- Upright that guides a lifting neck in a robot's body, and helps to hold the frame's top plate.
- Stands between two plates 625 apart. Datum: the mast's axis, front −y.
- Each plate has M6 screws at (7,7) and (−7,−7), and Ø5 dowels at (7,−7) and (−7,7) that enter by 8.
- Carries a 15 wide, 620 long profile rail, centred on x 0, its back at y −13. The rail takes M4 screws at 60 pitch, eleven in all, and needs a straight edge to lie against at x 7.5.
- The runner passes 4.5 in front of the rail's back.
- Loads: 79 N level at the top, 6 N m from the carriage.
- 600 a year, all alike.

Straightness of the rail matters more than strength here. A 30 mm square 6061 bar is sawn to 627 mm. Of its sides only the front is then milled: a seat 2 mm deep, which leaves a shoulder at x = 7.5 for the rail's edge. The shoulder stays 2.5 mm clear of the runner. The ends are milled square to the seat, 625 mm apart: the plates clamp them flat, and an end 0.1 mm out of square over its 30 mm would bend the rail by 4/27 × 0.1/30 × 625 = 0.3 mm.

With both ends held, the level load bends the mast by 79 × 625³/(12 × 69,000 × 54,900) = 0.4 mm. Stress at a rail screw is about 9 MPa with the carriage's moment added.

Eleven M4 threads, 11 mm deep, hold the rail. Each end has two M6 threads on one diagonal and two reamed dowel holes on the other. The drilling jig locates on the milled seat and shoulder, so the dowels place the rail itself, not the sawn bar. The mast is anodised.

The part in CadQuery (millimetres):

```python
"""Mast. The rail lies on a milled seat, against its shoulder; two dowels in each end set the mast in the frame plates.
Zero is on the mast's axis, 336 below its foot: heights are taken from the ground under the robot."""

import cadquery as cq

SIDES = (1, -1)
DOWEL = (5, 16)
PLATE_T = 10
MID_Z = 326
TOP_Z = 961
MID_TOP = MID_Z + PLATE_T
MAST_W = 30
MAST_SCREW = 7
MAST_SHOULDER = 2
RAIL_W = 15
RAIL_PITCH = 60
PITCH = {3: 0.5, 4: 0.7, 5: 0.8, 6: 1, 8: 1.25, 10: 1.5, 16: 1.5}
PRESS = 0.02


def tap(body, face, points, size, depth):
    """Blind metric threads, with the tapping drill three pitches deeper."""
    return (
        body.copyWorkplane(face)
        .pushPoints(points)
        .hole(size, depth)
        .pushPoints(points)
        .hole(size - PITCH[size], depth + 3 * PITCH[size])
    )


def pilot(body, face, points, d, depth):
    """Blind holes for the dowels, with the drill's point."""
    drill = (
        cq.Workplane("XZ")
        .polyline([(0, 0), (d / 2, 0), (d / 2, -depth), (0, -depth - 0.3 * d)])
        .close()
        .revolve(360, (0, 0), (0, 1))
        .val()
    )
    return body.copyWorkplane(face).pushPoints(points).cutEach(lambda loc: drill.moved(loc), True)


RAIL_HOLES_Z = [(MID_TOP + TOP_Z) / 2 + k * RAIL_PITCH for k in range(-5, 6)]

half, seat = MAST_W / 2, MAST_SHOULDER - MAST_W / 2
length = TOP_Z - MID_TOP
# Both faces look outwards; x and y change places on the foot, which leaves the hole pattern as it is.
ends = [
    cq.Workplane("YX", origin=(0, 0, MID_TOP)),
    cq.Workplane("XY", origin=(0, 0, TOP_Z)),
]

mast = cq.Workplane("XY", origin=(0, 0, MID_TOP)).box(MAST_W, MAST_W, length, centered=(True, True, False))
mast = mast.cut(
    cq.Workplane("XY", origin=(-half, -half, MID_TOP)).box(
        half + RAIL_W / 2, MAST_SHOULDER, length, centered=False
    )
)
for end in ends:
    mast = tap(mast, end, [(k * MAST_SCREW, k * MAST_SCREW) for k in SIDES], 6, 12)
    mast = pilot(
        mast, end, [(k * MAST_SCREW, -k * MAST_SCREW) for k in SIDES], DOWEL[0] - PRESS, DOWEL[1] / 2 + 0.5
    )
mast = tap(mast, cq.Workplane("XZ", origin=(0, seat, 0)), [(0, z) for z in RAIL_HOLES_Z], 4, 11)

result = mast
```
